In a servo motor's holding brake, the hub ties a thin friction disc to the shaft, lets it float 0.15 mm along the axis, and passes 3.7 N m both ways. The shaft is 14.97 mm with a 5 × 5 × 10 key standing 2 mm proud, and has a shoulder at 0 and a retaining ring at 12.2 mm; the disc, with a web about 2 mm thick, runs at 4 to 7 mm from the shoulder, inside brake rings with a 40 mm bore. The brake comes on from the ring's side without a view of the hub, so the two must find each other; 5,000 hubs a year.

A spline is slow to cut but free in a press tool, so the hub is pressed from steel powder with spline and keyway, sintered, and then only turned on its nose and ground in the bore.

Eighteen straight-sided teeth stand between 34 and 38 mm, which leaves 1 mm to the brake's rings. At 3.7 N m the teeth carry about 205 N together. Spread over some 50 mm² of flank, which is what the rounded corners leave flat, that is 4 MPa, low enough for a friction disc that keeps sliding on them.

The hub is 12 mm long and fills the place between shoulder and ring with 0.2 mm to spare. Its 15 mm bore leaves a thin gap for retaining compound, so the key does not rattle when the torque reverses.

For the blind assembly the rear 2.6 mm are turned to a cone that ends at 31 mm, below the tooth roots. The disc centres on it first and then, as the shaft is turned by up to 20 degrees, drops into the teeth. The cone lies behind the disc's running place, so it takes no tooth height there.

The part in CadQuery (millimetres):

```python
"""Brake hub. The cone on its rear end starts well inside the disc's teeth, and leads the spline in."""

import math
import cadquery as cq

SPLINES = 18
SPLINE_D = 38
SPLINE_ROOT = 34
SPLINE_TIP_W = 2
SPLINE_ROOT_W = 3.6
HUB_NOSE_D = 31
HUB_NOSE_L = 3
HUB_L = 12
HUB_BORE = 15
KEYWAY_PLAY = 0.04
KEY_W = 5
HUB_KEYWAY_DEEP = 2.3


def polar(radius, degrees):
    return radius * math.cos(math.radians(degrees)), radius * math.sin(math.radians(degrees))


def spline_corners():
    """Straight-flanked spline."""
    corners = []
    for k in range(SPLINES):
        c, s = polar(1, k * 360 / SPLINES)
        root, tip = (SPLINE_ROOT / 2, SPLINE_ROOT_W / 2), (SPLINE_D / 2, SPLINE_TIP_W / 2)
        corners += [(x * c - y * s, x * s + y * c) for x, y in ((root[0], -root[1]), (tip[0], -tip[1]), tip, root)]
    return corners


HUB_NOSE = [(HUB_NOSE_D, HUB_L), (SPLINE_D + 1, HUB_L - HUB_NOSE_L)]

bore = cq.Workplane("XY").circle(HUB_BORE / 2).extrude(HUB_L)

keyway_h = HUB_BORE / 2 + HUB_KEYWAY_DEEP
keyway = (
    cq.Workplane("XY")
    .center(0, keyway_h / 2)
    .rect(KEY_W + KEYWAY_PLAY, keyway_h)
    .extrude(HUB_L)
    .edges("|Z")
    .fillet(0.2)
)

nose = (
    cq.Workplane("XZ")
    .polyline([(d / 2, z) for d, z in [*HUB_NOSE, (SPLINE_D + 1, HUB_L)]])
    .close()
    .revolve(360, (0, 0, 0), (0, 1, 0))
)

result = (
    cq.Workplane("XY")
    .polyline(spline_corners())
    .close()
    .extrude(HUB_L)
    .edges("|Z")
    .fillet(0.4)
    .cut(bore)
    .cut(keyway)
    .cut(nose)
)
```
